Along the foot of a bed rail's panel runs a part that is both the hinge's axle and the lower edge of the fabric cover. It passes through two forks centred 860 mm apart, each 33 mm wide with 10.2 mm holes, and through the panel's two uprights inside them. In each fork's outer face a recess has its floor 13 mm outside the fork's centre; there an M6 × 12 screw holds a washer to the part's end, and the washer must not rub on the fork. A child may push on the cover near this edge with 180 N. The owner draws the part out lengthwise to wash the cover. Production is 60,000 a year, for dry rooms.

The holes call for a 10 mm diameter, which leaves the wall to settle. A tube with a 2.5 mm wall has a 5 mm bore, the tapping size for M6, so its ends are tapped 15 mm deep. A solid bar would be only 7% stronger and a third heavier.

The free span between the forks is 827 mm. With 180 N in the middle, S355 sees 202 MPa if the forks hold the ends rigid and 404 MPa if they let them tilt. The truth lies between, so this needs a test.

The bar is 886.6 mm long, which puts each end 0.3 mm proud of the recess's floor: the washer clamps on the bar and clears the fork. It is sawn to length and zinc plated. With no step or head of its own, it slides out once one screw is off.

The part in CadQuery (millimetres):

```python
"""Bottom bar."""

import cadquery as cq

HINGE_X = 430
BAR_D = 10
BAR_WALL = 2.5
END_PLAY = 0.3
FORK_W = 33
RING_DEPTH = 3.5
BAR_END = HINGE_X + FORK_W / 2 - RING_DEPTH + END_PLAY  # each screw clamps its washer to the bar's end, clear of the fork
THREAD_D = 6
TAP_DEPTH = 15

bar = (
    cq.Workplane("YZ")
    .circle(BAR_D / 2)
    .circle(BAR_D / 2 - BAR_WALL)
    .extrude(BAR_END, both=True)
    .faces(">X")
    .workplane()
    .hole(THREAD_D, TAP_DEPTH)
    .faces("<X")
    .workplane()
    .hole(THREAD_D, TAP_DEPTH)
)

result = bar
```
